A round work table rests on a welded star of bars, all 25 mm high, on a 6 mm steel plate. Two long parallel bars have their facing sides 235 mm apart. On their outer sides, four short arms are welded on at right angles, 130 mm to each side of the centre, and the part described here carries the line of two such arms across the space between the long bars. A person leaning on the table's edge right over an arm bends it with about 220 N m. Midway along, an M5 screw comes down from the table top and needs a thread. The yearly number is 400.

Without a member between the long bars, each arm would twist the bar it is welded to. Square tube of 25 x 25 x 2 in S235 is level with its neighbours, so the table lies flat on all of them, and it welds to bars and plate alike.

If the link had to carry the arm's whole 220 N m alone, its weakest section would see about 225 MPa, just under the 235 at which the steel yields; welded to the plate, it sees less. That section is the middle, where a 7 mm hole in the upper wall takes a rivet nut for the M5 screw; a 2 mm wall is too thin for a thread of its own. The ends are sawn square at 235 mm.

The model, in CadQuery:

```python
"""Spider link."""

import cadquery as cq

RIVET_NUT = {5: (7, 9), 6: (9, 11), 8: (11, 13)}  # flush head: hole, length as set
BAR = 25
BAR_WALL = 2
BAR_OFFSET = 130


def tube(size, wall, length):
    outer = cq.Workplane("XY").box(length, size, size).edges("|X").fillet(wall + 1)
    inner = (
        cq.Workplane("XY")
        .box(length, size - 2 * wall, size - 2 * wall)
        .edges("|X")
        .fillet(1)
    )
    return outer.cut(inner)


disc_screws = [0]

bar = (
    tube(BAR, BAR_WALL, 2 * BAR_OFFSET - BAR)
    .faces(">Z")
    .workplane(origin=(0, 0, BAR / 2))
    .pushPoints([(x, 0) for x in disc_screws])
    .circle(RIVET_NUT[5][0] / 2)
    .cutBlind(-BAR_WALL)
)

result = bar
```
